We need 2,000 flanges a year to carry a round 304 stainless jack body on a DN16CF port (ISO 3669: outside 33.8 mm, six M4 bolts on 27.0 mm, recess 21.4 mm, knife edge 18.3 mm across and 0.65 mm deep), over a copper gasket 21.25 mm outside and 16.2 mm inside. The bolts suit 7 to 7.5 mm of thickness, and helium must reach the gasket for leak checks. Measured from the sealing face, the body enters from the air side at 12.6 mm across, has its shoulder at 5.0 mm, and continues at 11.75 mm to end at 2.5 mm; a thin cuff, 10.8 mm across, goes on to 0.5 mm and must stand free. The joint to the body is made from the vacuum side, must be leak-tight, takes 445 N outwards and is baked at 450 °C.

The body must be joined within a few millimetres of a knife edge that heat could distort. I choose 304, like the body, so that the two weld well and grow together, and turn it from bar with the face, recess and knife edge cut in one chucking.

The body drops through a 12.7 mm bore onto a ledge at 5.0 mm. Below that, an 11.8 mm bore ends in a lip 0.7 mm thick. A relief 1.4 mm wide and 1 mm deep makes the lip stand free, so it melts with little heat and passes little on. A weld 0.3 mm deep sees 445/(π x 11.75 x 0.3) = 40 MPa. The 16 mm pocket, 2.5 mm deep, gives the cuff 2.6 mm of room all round.

Two grooves, 2 mm wide and 1.3 mm deep, run in to a radius of 10.3 mm. The gasket's rim lies at 10.6 mm, so helium gets under it. The 0.45 mm land at the recess wall leaves room for the corner of the boring tool.

CAD program (CadQuery, mm):

```python
"""Flange."""

from math import radians, tan
import cadquery as cq

FLANGE_D, FLANGE_T, RIM_CHAMFER = 33.8, 7.2, 0.5
BOLTS, BOLT_CIRCLE, BOLT_START, BOLT_HOLE_D, BOLT_SINK_D = 6, 27, 30, 4.4, 5.2
BOLT_DEBURR_D = 4.8  # on the sealing face
RECESS_D, RECESS_DEPTH = 21.4, 1.2  # takes a CF16 copper gasket
KNIFE_D, KNIFE_DEPTH, KNIFE_FLANK, KNIFE_BACK = 18.3, 0.65, 20, 30
ROOT_LAND = 0.45  # between the flank and the recess wall, under the gasket's rim
GROOVE_W = 2
GROOVE_DEPTH = 1.3
GROOVE_END_R = 11.3
POCKET_DEPTH = 2.5  # keeps the weld and the body's cuff behind the sealing face
RELIEF_W, RELIEF_DEPTH = 1.4, 1  # keeps the weld's heat off the knife edge
BODY_SEAT_D = 12.7
LIP_BORE_D, LIP_WALL, LIP_L = 11.8, 0.7, 2.5  # weld lips of flange and jack body
EDGE_BREAK = 0.1
FLANK_D = RECESS_D - 2 * ROOT_LAND
KNIFE_ROOT = KNIFE_DEPTH + (FLANK_D - KNIFE_D) / 2 * tan(radians(KNIFE_FLANK))
KNIFE_FOOT_D = KNIFE_D - 2 * (RECESS_DEPTH - KNIFE_DEPTH) * tan(radians(KNIFE_BACK))
RELIEF_D = LIP_BORE_D + 2 * LIP_WALL
POCKET_D = RELIEF_D + 2 * RELIEF_W
LEDGE = POCKET_DEPTH + LIP_L

flange = (
    cq.Workplane("XY")
    .circle(FLANGE_D / 2)
    .extrude(FLANGE_T)
    .edges("%CIRCLE")
    .chamfer(RIM_CHAMFER)
    # the jack body's shoulder sits on the ledge
    .faces(">Z")
    .workplane(origin=(0, 0, FLANGE_T))
    .cboreHole(LIP_BORE_D, BODY_SEAT_D, FLANGE_T - LEDGE)
    .edges("%CIRCLE")
    .edges(cq.selectors.RadiusNthSelector(0))
    .edges(">Z")
    .chamfer(EDGE_BREAK)
)

# gasket recess, knife edge, weld pocket and relief
recess = (
    cq.Workplane("XZ")
    .polyline([
        (0, 0),
        (RECESS_D / 2, 0),
        (RECESS_D / 2, KNIFE_ROOT),
        (FLANK_D / 2, KNIFE_ROOT),
        (KNIFE_D / 2, KNIFE_DEPTH),
        (KNIFE_FOOT_D / 2, RECESS_DEPTH),
        (POCKET_D / 2, RECESS_DEPTH),
        (POCKET_D / 2, POCKET_DEPTH + RELIEF_DEPTH),
        (RELIEF_D / 2, POCKET_DEPTH + RELIEF_DEPTH),
        (RELIEF_D / 2, POCKET_DEPTH),
        (0, POCKET_DEPTH),
    ])
    .close()
    .revolve(360, (0, 0), (0, 1))
)

# two grooves let helium reach the gasket
grooves = (
    cq.Workplane("XY")
    .polarArray(FLANGE_D / 2, 0, 360, 2)
    .slot2D(FLANGE_D - 2 * GROOVE_END_R + GROOVE_W, GROOVE_W)
    .extrude(GROOVE_DEPTH)
)

flange = flange.cut(recess).cut(grooves)
for face, z, sink_d in ((">Z", FLANGE_T, BOLT_SINK_D), ("<Z", 0, BOLT_DEBURR_D)):
    flange = (
        flange.faces(face)
        .workplane(origin=(0, 0, z))
        .polarArray(BOLT_CIRCLE / 2, BOLT_START, 360, BOLTS)
        .cskHole(BOLT_HOLE_D, sink_d, 90)
    )

result = flange
```
